- Sits at the foot of a record player's arm shaft, carries the pin that limits the swing, and holds the lower bearing's inner ring.
- Datum: shaft axis at deck top, Z up, mm. The parked arm points to −X; angles run from +X toward +Y.
- Shaft: steel, 4.98 diameter, ends at Z −9.
- Bearing: inner ring's face at Z 4, 5 to 6.9 diameter. Only this ring may be touched; the fixed part around it has a 9.6 bore from Z 2.5.
- A light coil spring, 7.7 inside, surrounds the shaft above Z −3 and rests on the collar.
- Stop pin: bought grooved pin 3 x 12, parallel to the shaft at radius 8.5, top at Z 2. It must be at 90° when the arm is parked.
- Worst push on the arm: 141 N on the pin, 1.2 N·m on the shaft.
- Turns in a 25 hole in the deck; 10,000 a year.

One turned piece in aluminium 6061 does both jobs: a flange for the pin and a neck up to the bearing.

The flange is 23 mm across. That leaves 1.5 mm of metal outside the pin's hole and 1 mm of air to the deck. It runs from Z −3, where the spring rests, to the shaft's end at −9, so the pin is pressed into 6 mm. The neck is 6.8 mm in diameter: it touches the inner ring alone and passes inside the spring.

The angle has to be set at assembly, so the bore is a plain 5 mm, bonded to the shaft with retaining compound while a jig holds the pin at 90°. Flange and neck together give 13 mm of joint, and 1200 / (π x 5 x 13 x 2.5) = 2.4 MPa is a light load for such a bond. An M3 set screw through the flange backs it up.

CAD program (CadQuery, mm):

```python
"""Stop collar. Z 0 is the flange's top, which lies at the brief's Z -3."""

import cadquery as cq

edge = 0.3
m3 = 3
pillar_z0 = 2.5
pillar_lip = 1.5
race_z = pillar_z0 + pillar_lip
collar_d = 23
collar_t = 6
collar_z = -3
collar_neck = 6.8
stop_r = 8.5
dowel_d = 3
stop_angle = 90
collar_bore = 5

collar = (
    cq.Workplane("XY")
    .circle(collar_d / 2)
    .extrude(-collar_t)
    .faces("|Z")
    .edges()
    .chamfer(edge)
)
neck = cq.Workplane("XY").circle(collar_neck / 2).extrude(race_z - collar_z)
dowel_hole = (
    cq.Workplane("XY")
    .polarArray(stop_r, stop_angle, 360, 1)
    .circle(dowel_d / 2)
    .extrude(-collar_t)
)
screw_hole = (
    cq.Workplane("YZ", origin=(0, 0, -collar_t / 2))
    .circle(m3 / 2)
    .extrude(collar_d)
)

result = (
    collar.union(neck)
    .faces(">Z")
    .workplane()
    .hole(collar_bore)
    .cut(dowel_hole)
    .cut(screw_hole)
)
```
